In a motor's holding brake, six springs push this moving plate off a magnet yoke and onto a friction disc with 57 N, and the yoke's coil pulls it back by 0.1 mm. From the yoke's face and axis: the inner pole spans 3.9 to 7.3 mm radius and the outer one 11.6 to 15.3 mm; the 2.3 mm springs press at 13.5 mm radius, at −9, 9, 111, 129, 231 and 249°; three 3.2 mm posts at the same radius, at 30, 150 and 270°, guide the plate and take its share of the torque, 0.21 N m; two 1.3 mm wires pass side by side at 90°, 13.6 mm out. The disc rubs between 9.6 and 11.6 mm radius, the shaft is 7.2 mm, the housing's bore is 30.8 mm, the posts' length will suit any thickness up to 3 mm, and 50,000 are needed a year.

The plate is a magnetic path, a friction face and a slide at once. Mild steel DC01 serves all three. It is blanked in one stroke, ground on both faces because the gap is only 0.1 mm, and phosphated.

- **Thickness:** at the inner pole's edge, 2.4 mm gives 2π × 7.3 × 2.4 = 110 mm² for the flux, close to the 115 mm² of pole that it faces. Thinner would choke the flux there.
- **Outside:** 30.4 mm covers nearly all of the outer pole's width and clears the housing by 0.2 mm.
- **Bore:** 8.2 mm clears the shaft by 0.5 mm.
- **Guides:** three open notches, 3.4 mm wide, leave 0.1 mm round each post. They end at 11.8 mm radius, outside the rubbing track. The torque puts 0.21 / 0.0135 = 16 N on the posts together.
- **Wires:** a notch 4.4 mm wide starts at 12.4 mm radius.

The notches' corners at the rim are rounded by 0.8 mm.

The model, in CadQuery:

```python
"""Brake armature."""

import math
import cadquery as cq

LEAD_SLOT = 4.4
LEAD_NOTCH_R = 12.4
PLATE_D = 30.4
ARMATURE_BORE = 8.2
ARMATURE_T = 2.4
SPACER_D = 3.2
BRAKE_R = 13.5
SPACER_ANGLES = (30, 150, 270)


def polar(radius, angle):
    return radius * math.cos(math.radians(angle)), radius * math.sin(math.radians(angle))


def brake_plate(bore, thickness, spacers=()):
    """A ring with a notch for the coil's leads, and one for each spacer that guides it."""
    plate = cq.Workplane("XY").circle(PLATE_D / 2).extrude(thickness)
    notch = (
        cq.Workplane("XY")
        .center(0, LEAD_NOTCH_R + 3)
        .rect(LEAD_SLOT, 6)
        .extrude(thickness)
        .edges("|Z")
        .fillet(1.2)
    )
    plate = plate.cut(notch)
    for angle in spacers:
        slot = (
            cq.Workplane("XY")
            .center(*polar(BRAKE_R + 2, angle))
            .slot2D(4 + SPACER_D + 0.2, SPACER_D + 0.2, angle)
            .extrude(thickness)
        )
        plate = plate.cut(slot)
    plate = (
        plate.edges("|Z")
        .filter(lambda e: math.hypot(e.Center().x, e.Center().y) > PLATE_D / 2 - 0.1 and abs(e.Center().y) > 0.1)
        .fillet(0.8)
    )
    return plate.cut(cq.Workplane("XY").circle(bore / 2).extrude(thickness))


result = brake_plate(ARMATURE_BORE, ARMATURE_T, SPACER_ANGLES)
```
